A cleanroom air shower stands on four legs, one under each corner of its welded base. We need 800 a year.

- The leg joins the underside of a 50 × 50 mm base tube, wall 3 mm, to a 50 × 50 mm foot plate. The two faces are 80 mm apart.
- An M12 levelling stud rises through the middle of the plate, to 54 mm above its upper face. An 18 mm nut and lock nut sit on the plate, and the stud ends in an 8 mm hexagon.
- Both the lock nut and the hexagon must be reached with spanners from the middle of the base after assembly.
- The leg's two outer sides are seen and wiped with 70 % isopropanol.
- The unit may weigh 700 kg, with a 130 kg person inside. On an uneven floor two legs may carry it all, 4,100 N each.

The spanners decide the shape. A closed tube would hide the lock nut and the stud's hexagon, so the leg is a channel, 50 × 50 mm outside and 80 mm long, with its open side toward the middle of the base. That leaves 44 mm between the flanges round the 18 mm nut, and plain faces on the sides that are seen.

It is laser cut and folded from 3 mm 304 stainless, which stands up to the isopropanol without paint. Load does not set the thickness: 4,100 N on 420 mm² is 10 MPa, and the stud standing about 7 mm off the section's centre adds roughly as much again. I use 3 mm because it matches the wall of the base tube, so the weld joins equal thicknesses. The inside bend radius is 3 mm.

CAD program (OpenSCAD, mm):

```openscad
// Leg. Open toward the middle of the base, for the spanners on the foot's stud and lock nut
// Drawn lying down: its length runs along x, centred on x = 0, its back lies on z = 0 and its open side faces up (+z)

$fn = 96;

LEG_H = 90;
TUBE = 50;
BASE_WALL = 3;
FOOT_H = 6;
FOOT_PLATE_T = 4;

eps = 0.01;

// A w x h rectangle standing on the x axis, with its two lower corners rounded.
module trough(w, h, r) {
    hull() {
        for (x = [-w / 2 + r, w / 2 - r])
            translate([x, r]) circle(r);
        translate([-w / 2, r]) square([w, h - r]);
    }
}

// The section of a folded channel, open at the top. r is the inside radius of its corners.
module channel(t, w, h, r) {
    difference() {
        trough(w, h, r + t);
        translate([0, t]) trough(w - 2 * t, h - t + eps, r);
    }
}

rotate([90, 0, 90])
    linear_extrude(LEG_H - FOOT_H - FOOT_PLATE_T, center = true)
        channel(BASE_WALL, TUBE, TUBE, BASE_WALL);
```
